- A robot hangs from a bar by two hooks, each made of two thin parallel plates. Towards the hook's tip the gap between the plates is open, and they must be kept from closing or buckling.
- Gap between the plates: 25.4 mm.
- At each of five points per hook an M5 bolt passes through both plates, with about 3 kN of tension.
- Nearest obstacle: a thin panel inside one plate, whose edge comes within 6.8 mm of one bolt's axis.
- The bar carries 700 N per hook on the plates' edges, never on this part.
- Ten are needed for the one robot built this year; all should be interchangeable.

Each bolt needs a distance tube, so that the two plates act as one deep, stiff hook. I turn them from 6061-T6 bar: drill, part off and face to 25.4 mm. Equal lengths keep the plates parallel.

The bore is 5.5 mm for an M5 bolt. The outside is 10 mm, which clears the panel's edge by 1.8 mm at the tightest point, so one size serves all ten places.

With 0.3 mm chamfers on the outer edges, an end bears on a ring from 5.5 to 9.4 mm, or 46 mm². The bolt's 3 kN gives 66 MPa there, about a quarter of the alloy's yield. The hanging load runs in the plates, so the tube needs no more section than this.

CAD program (CadQuery, mm):

```python
"""Hook spacer."""

import cadquery as cq

TUBE = 25.4
SPACER_D, SLEEVE_EDGE = 10, 0.3
CLEARANCE = {3: 3.4, 4: 4.5, 5: 5.5, 6: 6.6, 8: 9}
outside = SPACER_D
bore = CLEARANCE[5]
length = TUBE
edge = SLEEVE_EDGE

result = (
    cq.Workplane("XY")
    .circle(outside / 2)
    .extrude(length)
    .edges("%CIRCLE")
    .chamfer(edge)
    .faces(">Z")
    .workplane(origin=(0, 0, length))
    .hole(bore)
)
```
